Between a robot cabinet and an analyser, a sample carrier runs in the open top of a beam, and hands must be kept out of it. The beam is 100 mm wide and 96 high. The carrier reaches from 11 mm inside the beam's front half to 54 mm behind its centre line, and the sample's top passes at 114.5 mm above the beam's underside. The cabinet's wall plate crosses the beam 25 degrees off square, with the beam's rear side the longer; from where the centre line meets it, the analyser's face is 843 mm away. That face ends 85 mm above the beam's underside, and the beam runs on into a bay that is open above, where the carrier comes out. An arm that reaches in there must not get to the robot; inside the cabinet a like guard goes on for 293 mm. The carrier's drive pushes with 34 N at most. From 487 mm on, the analyser's housing also stands along the beam's rear side, 75 mm behind the centre line. M4 threads in both sides of the beam lie at 97, 447 and 797 mm along and 90 mm up. The guard must come off for cleaning, and 40 a year are needed.

A long channel turned upside down does this with two folds. It is laser-cut and folded from 1.5 mm aluminium 5052, which takes a tight bend, and anodised.

The roof's underside is 117 mm up, 2.5 mm over the sample. The carrier overhangs the beam's rear side by 4 mm, so the channel is 105 mm wide inside: it lies against the beam in front and stands 5 mm off behind, which leaves the carrier 1 mm. Spacers fill that gap at the rear screws.

The skirts reach down to 84 mm and overlap the beam's sides by 12 mm, enough for the screw holes at 90. The cabinet end is cut at the wall's slant, so the rear side is 860 mm long and the front 812, and the gap at the wall stays even. The other end stops about 6 mm short of the analyser. It is open, so fingers can still reach the carrier there; 34 N can pinch them, but not crush them. The robot is out of reach: with the guard inside the cabinet an arm would have to pass 1130 mm, and ISO 13857 asks for 850 behind an opening of 40 to 120 mm.

Six M4 screws from the sides hold it, and it comes off for cleaning while the analyser stands in its place. The housing leaves 18.5 mm behind the rear skirt, and 16 over the head of the rear screw at 797, too little for a key. A plain hole there would hold the guard fast, so it is a slot 4.5 mm wide, open at the skirt's lower edge. Its screw is set in threadlocker before the analyser is wheeled up, with 0.3 mm of slack under its head, and stays in the beam; its spacer is glued to the beam, or it could slide out and bar the skirt's way back. The other five then release the guard, which lifts straight off.

The part in build123d (millimetres):

```python
"""Shuttle cover. Covers the beam's open top from the cabinet's wall plate to the analyser. With the like guard inside the cabinet it makes a fixed guard 1130 long, where ISO 13857 asks for 850 behind such an opening.
It is drawn upside down: z runs downward from the roof's top, which lies 118.5 above the beam's underside. x = 0 lies 477 from where the beam's centre line meets the wall plate"""

import math
from build123d import *

CABINET = 940
HALF = CABINET / 2
DECK_Z = 950
LINE_AT, LINE_ANGLE = (880, -545), -25
BEAM_V = 55
BEAM_W = 100
TUNNEL_Z = (58, 118.5)
TUNNEL_T = 1.5
TUNNEL_SPACER = 5
COVER_END, COVER_SKIRT, COVER_SCREWS, COVER_SCREW_Z = 360, 84, (-380, -30, 320), 90
RIGHT, LEFT, BACK, FRONT, UP, DOWN = (Vector(v) for v in ((1, 0, 0), (-1, 0, 0), (0, 1, 0), (0, -1, 0), (0, 0, 1), (0, 0, -1)))
STANDING = (Align.CENTER, Align.CENTER, Align.MIN)
CUT = Mode.SUBTRACT
THREADS = {2: (0.4, 2.4, 4.4), 3: (0.5, 3.4, 6.5), 4: (0.7, 4.5, 8), 5: (0.8, 5.5, 10), 6: (1, 6.6, 11), 12: (1.75, 13.5, 20)}  # pitch, clearance hole, counterbore
LINE = Pos(*LINE_AT) * Rot(0, 0, LINE_ANGLE)
BEAM = LINE * Pos(0, BEAM_V, DECK_Z)


def at(origin=(0, 0, 0), z=UP, x=None):
    """A place whose z axis points along z."""
    return Location(Plane(origin, x_dir=x or (BACK if abs(z.X) > 0.9 else RIGHT), z_dir=z))


def size_of(pair):
    return pair[1] - pair[0]


def rods(points, way, d, length, mode=Mode.ADD):
    with Locations(*[at(p, way) for p in points]):
        Cylinder(d / 2, length, align=STANDING, mode=mode)


def drill(points, way, d, depth):
    rods(points, way, d, depth, CUT)


def clear(points, way, m, depth, sunk=0):
    """Clearance holes for screws of size m, counterbored by sunk."""
    drill(points, way, THREADS[m][1], depth)
    if sunk:
        drill(points, way, THREADS[m][2], sunk)


def slab(corners, z, radius=0, plane=Plane.XY, mode=Mode.ADD):
    """An outline with rounded corners, from z[0] to z[1] along the plane's normal. A corner may give its own radius."""
    with BuildSketch(plane.offset(z[0])) as outline:
        Polygon(*[c[:2] for c in corners], align=None)
        for x, y, r in [(*c, radius)[:3] for c in corners]:
            if r:
                fillet(outline.vertices().sort_by_distance((x, y, 0))[0], r)
    extrude(outline.sketch, amount=size_of(z), dir=plane.z_dir, mode=mode)


def flange(start, along, length, out, up, height, t):
    """A right-angle fold with an inside radius of t. It begins at start on the outer face and stands height above that face."""
    with BuildSketch(Plane(start, x_dir=out, z_dir=out.cross(up))) as section:
        with Locations((0, 2 * t)):
            Circle(2 * t)
            Circle(t, mode=CUT)
        Rectangle(2 * t, 2 * t, align=Align.MIN, mode=Mode.INTERSECT)
        with Locations((t, 2 * t)):
            Rectangle(t, height - 2 * t, align=Align.MIN)
    extrude(section.sketch, amount=length, dir=along)


def at_wall(x, y):
    """How far along the beam the line that runs y before its middle crosses the plane at x."""
    slant = math.radians(LINE_ANGLE)
    return round((x - BEAM.position.X - y * math.sin(slant)) / math.cos(slant))


def trough_guard(ends, skirt, places, screw_z):
    """A channel over the trough. Its roof lies on z = 0; x runs along the beam, and y toward the front. ends gives where it begins and ends at each y."""
    t = TUNNEL_T
    back, front = t - BEAM_W / 2 - TUNNEL_SPACER, BEAM_W / 2 - t
    slab([*[(u, back) for u in ends(back)], *[(u, front) for u in ends(front)[::-1]]], (0, t))
    for y, out in ((back, FRONT), (front, BACK)):
        flange((ends(y)[0], y, 0), RIGHT, size_of(ends(y)), out, UP, TUNNEL_Z[1] - skirt, t)
    clear([(u, back - 2 * t, TUNNEL_Z[1] - screw_z) for u in places], BACK, 4, front - back + 4 * t)


with BuildPart() as part:
    trough_guard(lambda y: (at_wall(HALF + 3, y), COVER_END), COVER_SKIRT, COVER_SCREWS, COVER_SCREW_Z)
    # No key reaches the last rear screw beside the analyser: it stays in the beam, and the skirt lifts off it by a slot
    with Locations((COVER_SCREWS[-1], -BEAM_W / 2 - TUNNEL_SPACER, TUNNEL_Z[1] - COVER_SCREW_Z)):
        Box(THREADS[4][1], 4 * TUNNEL_T, COVER_SCREW_Z - COVER_SKIRT, align=STANDING, mode=CUT)

result = part.part
```
